Two identical gearboxes in a warehouse robot drive its lift and its turning deck. Each needs a pinion, and one design should do for both.

- Gearbox shaft: 16 mm with a 5 x 5 x 25 key, shoulder 4 mm above the gearbox's face, end at 31. A washer and an M5 screw on the end must clamp the pinion.
- The gearbox is mounted behind an 8 mm web, so nothing wider than its 52 mm hole may sit lower than that.
- Lift gear: module 2, 125 teeth, centre distance 145, teeth from 14 to 30 mm above the face.
- Deck ring: module 2, 232 teeth, centre distance 252, teeth from 13 to 34 mm above the face.
- Torque up to 34.5 N m at the deck ring and 14.3 N m at the lift gear, in both directions.
- Two a robot, 600 a year.

Both centre distances give the same answer: 20 teeth of module 2. To serve both gears the teeth run from 11 to 32 mm, which covers the lift gear fully and the deck ring over 19 mm. Below them a 26 mm boss reaches down to the shaft's shoulder and keeps the teeth 3 mm above the web.

At 34.5 N m the tooth force is 34.5 / 0.02 = 1,725 N. Over 19 mm that is roughly 140 MPa at the root, with a form factor of 0.32. The small pinion sees far more contacts than its mates, so I use 16MnCr5, turned, hobbed and case hardened.

The key is the tighter spot: 4.3 kN on about 20 x 2 mm of flank is 108 MPa, acceptable in steel. The keyway is broached right through, 2.3 deep, and leaves 7 mm of metal below the tooth roots and 2.7 in the boss.

CAD program (FreeCAD, mm):

```python
"""Pinion."""

import math
import FreeCAD as App
import Part
from FreeCAD import Vector

MODULE = 2
BACKLASH = 0.15
PINION_TEETH = 20
PINION_D = 16
PINION_Z = (4, 11, 32)
KEY = (5, 16)
KEYWAY = 2.3
PINION = (PINION_Z[0], 26, PINION_Z[1], MODULE * (PINION_TEETH + 2), PINION_Z[2]), (PINION_Z[0], PINION_D, PINION_Z[2])
AXIS = Vector(0, 0, 1)


def polar(r, angle):
    return Vector(r * math.cos(math.radians(angle)), r * math.sin(math.radians(angle)), 0)


def shoulders(row, hollow=False, edge=0.5):
    """The points (r, z) of a turned surface, with a lead-in chamfer on each edge."""
    way, zs, rs, points = -1 if hollow else 1, row[::2], [d / 2 for d in row[1::2]], []
    for k, r in enumerate(rs):
        before, after = (min(edge, way * (r - rs[j]) / 2) if 0 <= j < len(rs) else edge for j in (k - 1, k + 1))
        points += [(r - way * before, zs[k]), (r, zs[k] + before)] if before > 0 else [(r, zs[k])]
        points += [(r, zs[k + 1] - after), (r - way * after, zs[k + 1])] if after > 0 else [(r, zs[k + 1])]
    return points


def half_section(outside, bore):
    points = [Vector(r, 0, z) for r, z in shoulders(outside) + shoulders(bore, True)[::-1]]
    return Part.Face(Part.makePolygon(points + points[:1]))


def spline(points):
    curve = Part.BSplineCurve()
    curve.interpolate(points)
    return curve.toShape()


def teeth(count):
    """An involute gear's outline, with a tooth on +x."""
    pitch = MODULE * count / 2
    base, root, tip = pitch * math.cos(math.radians(20)), pitch - 1.25 * MODULE, pitch + MODULE
    roll = lambda r: math.tan(math.acos(min(base / r, 1))) - math.acos(min(base / r, 1))
    half = lambda r: math.degrees((math.pi * MODULE / 2 - BACKLASH) / (2 * pitch) + roll(pitch) - roll(r))
    foot = root + 0.35 * MODULE
    flank = [(r, half(r)) for r in (foot, pitch - 0.5 * MODULE, pitch, pitch + 0.5 * MODULE, tip)]
    gap = half(foot) + math.degrees(0.25 * MODULE / root)
    tooth = [
        Part.makeLine(polar(root, -gap), polar(foot, -half(foot))),
        spline([polar(r, -a) for r, a in flank]),
        Part.makeLine(polar(tip, -half(tip)), polar(tip, half(tip))),
        spline([polar(r, a) for r, a in flank[::-1]]),
        Part.makeLine(polar(foot, half(foot)), polar(root, gap)),
        Part.makeLine(polar(root, gap), polar(root, 360 / count - gap)),
    ]
    edges = [edge.rotated(Vector(), AXIS, 360 * k / count) for k in range(count) for edge in tooth]
    return Part.Face(Part.Wire(edges))


def keyway(bore, z0, z1):
    return Part.makeBox(2 * KEYWAY, KEY[0], z1 - z0, Vector(bore / 2 - KEYWAY, -KEY[0] / 2, z0))


def tooth_gaps(count, z0, z1):
    disc = Part.makeCylinder(MODULE * (count + 4) / 2, z1 - z0, Vector(0, 0, z0))
    gear = teeth(count).translated(Vector(0, 0, z0)).extrude(Vector(0, 0, z1 - z0))
    return disc.cut(gear)


# The section starts in a tooth gap, so the seam of the turned faces is cut away
section = half_section(*PINION).rotated(Vector(), AXIS, 180 / PINION_TEETH)
pinion = section.revolve(Vector(), AXIS, 360)
pinion = pinion.cut(tooth_gaps(PINION_TEETH, *PINION_Z[1:]))
pinion = pinion.cut(keyway(PINION_D, *PINION_Z[::2]))

result = pinion.removeSplitter()
Part.show(result)
```
